Design the rear cap of a servo motor, which protects the encoder and lets its cable out on top. Take the joint face as z = 0, with the motor on the +z side and y up.

The motor's spigot is 72 mm across and 3.5 mm long, with an O-ring. Four screw heads, 6 mm across and 4 mm high, stand on the joint face at (21, 35.5) and every quarter turn. M3 threads, 8.5 mm deep, wait at (35.5, 21) and every quarter turn. The encoder fills a 60 mm circle to z −15. Two wings on it, 12 mm wide, reach out along x to a 66 mm circle, down to z −5.

A 6 mm cable leaves upward at z −7. Its clamp, 12 mm along the axis and 26 mm across, needs a flat seat and two M2.5 screws at x ±10, which enter 4.5 mm. No water may follow them in. The neighbour is 80 mm across flats, with a channel at each corner, 14.5 mm square with a 7 mm root radius, through which the motor's mounting screws are reached from behind. The cap must leave the channels free, and may be 22 mm deep. IP55; 20,000 a year.

Depth comes from the encoder: 15 mm of contents, some air and a 2.3 mm back wall make 19 mm. Die-cast A380 gives the cup, the pockets and the screw passages in one shot. The mouth is then turned to 72 mm for the O-ring.

Four corner notches, 5 mm deep, sink the M3 heads below the back. An M3 × 20 screw then spans 14 mm of cover and enters the thread by 6 mm.

The top is milled 0.65 mm down, which removes the draft and gives the clamp its flat seat. About 5.4 mm of wall is left at the M2.5 screws, and their holes are drilled 5.9 mm deep. Two inner bosses therefore back the holes and keep them closed.

Pockets of 6.8 mm clear the screw heads on the joint face. Under the milled flat, one pocket leaves a wall of only 0.5 mm at the joint. It lies outside the seal, so I accept it.

The part in CadQuery (millimetres):

```python
"""Encoder cover."""

import math
import cadquery as cq

SIDE = 80
LOBE, LOBE_R, CHANNEL_R = 25.5, 3, 7  # half width of a flat, its edge, and the root of the corner channel
COVER_AT = -79.5
BACK_AT = -98.5
COVER_L = COVER_AT - BACK_AT
SCREW_OUT, SCREW_ACROSS = 35.5, 21  # a screw in each of the eight lobes
NOTCH_L, NOTCH_R, COVER_EDGE_R = 5, 4.5, 1.5
STOCK = 0.5
LEAD_IN = 0.4
COVER_DRAFT = 1.1
SMALL_BORE = 72
SPIGOT_L = 3.5
COVER_WALL = 2.3
TIE_HEAD_D = 6
M3_HOLE = 3.4
TOP_THREAD_L, TOP_DRILL_L = 5.2, 5.9  # blind, so that no water gets in along the clamp's screws
CLAMP_AT = -86.5
CLAMP_L = 12
CLAMP_SCREW = 10
CLAMP_FLAT = 0.65
SIGNAL_HOLE = 6.2


def pinwheel(x, y):
    return [(x, y), (-y, x), (-x, -y), (y, -x)]


TIES = pinwheel(SCREW_ACROSS, SCREW_OUT)
COVER_SCREWS = pinwheel(SCREW_OUT, SCREW_ACROSS)
CLAMP_SCREWS = [(0, s * CLAMP_SCREW) for s in (-1, 1)]


def level(z):
    return cq.Workplane("XY", origin=(0, 0, z))


def turned(points):
    """A section revolved about z, from (r, z)."""
    return cq.Workplane("XZ").polyline(points).close().revolve(360, (0, 0, 0), (0, 1, 0))


def body_outline():
    """The section of all housings: a square with a channel at each corner."""
    return (
        cq.Sketch()
        .rect(SIDE, 2 * LOBE)
        .rect(2 * LOBE, SIDE)
        .clean()
        .vertices("not (>X or <X or >Y or <Y)")
        .fillet(CHANNEL_R)
        .reset()
        .vertices(">X or <X or >Y or <Y")
        .fillet(LOBE_R)
        .reset()
    )


def discs(spots, d, z):
    return level(z).pushPoints(spots).circle(d / 2)


def mouth(d, face, way, depth):
    """The outline of a bore with its lead-in, from the face inward; way is +1 if the face looks forward."""
    return [(d / 2 + LEAD_IN, face), (d / 2, face - way * LEAD_IN), (d / 2, face - way * depth)]


def bore_cut(path):
    """What a boring bar takes out along that outline."""
    return turned([(0, path[0][1]), *path, (0, path[-1][1])])


def top_face(z, depth=0):
    """On the top of a housing, looking up; its x runs across the motor."""
    return cq.Workplane(cq.Plane(origin=(0, SIDE / 2 - depth, z), xDir=(1, 0, 0), normal=(0, 1, 0)))


COVER_MOUTH = mouth(SMALL_BORE, 0, 1, SPIGOT_L + STOCK)


def encoder_cover_casting():
    casting = (
        level(STOCK)
        .placeSketch(body_outline())
        .extrude(-COVER_L - STOCK, taper=COVER_DRAFT)
        .faces("<Z")
        .edges()
        .fillet(COVER_EDGE_R)
    )
    notch = (
        cq.Sketch()
        .push([(x + math.copysign(NOTCH_R, x), y + math.copysign(NOTCH_R, y)) for x, y in COVER_SCREWS])
        .rect(4 * NOTCH_R, 4 * NOTCH_R)
        .reset()
        .vertices()
        .fillet(NOTCH_R)
        .reset()
    )
    casting = casting.cut(level(NOTCH_L - COVER_L).placeSketch(notch).extrude(-NOTCH_L, taper=-2.5))
    cavity = turned([
        (0, STOCK),
        (SMALL_BORE / 2 - 0.3, STOCK),
        (SMALL_BORE / 2 - 1.05, COVER_WALL - COVER_L),
        (0, COVER_WALL - COVER_L),
    ]).faces("<Z").edges().fillet(1.5)
    casting = casting.cut(cavity)
    # bosses for the clamp screws
    bosses = discs([(y, SMALL_BORE / 2 - 1.6) for _, y in CLAMP_SCREWS], 7.2, 1 - COVER_L)
    casting = casting.union(bosses.extrude(COVER_L - SPIGOT_L - STOCK - 1.2, taper=2.8))
    casting = casting.cut(discs(TIES, TIE_HEAD_D + 0.8, STOCK).extrude(-COVER_L + COVER_WALL, taper=2.4))
    return casting.cut(discs(COVER_SCREWS, M3_HOLE + 1.3, STOCK).extrude(NOTCH_L - COVER_L - STOCK, taper=2.75))


cover = (
    encoder_cover_casting()
    .cut(level(0).circle(SIDE).extrude(2 * STOCK))
    .cut(bore_cut(COVER_MOUTH))
    .cut(top_face(CLAMP_AT - COVER_AT).rect(SIDE, COVER_L + CLAMP_L).extrude(-CLAMP_FLAT))
    .cut(top_face(CLAMP_AT - COVER_AT).circle(SIGNAL_HOLE / 2).extrude(-8))
)
for d, depth in ((2.5, TOP_THREAD_L), (2.05, TOP_DRILL_L)):  # M2.5
    cover = cover.cut(
        top_face(CLAMP_AT - COVER_AT, CLAMP_FLAT)
        .pushPoints([(y, 0) for _, y in CLAMP_SCREWS])
        .circle(d / 2)
        .extrude(-depth)
    )

result = cover
```
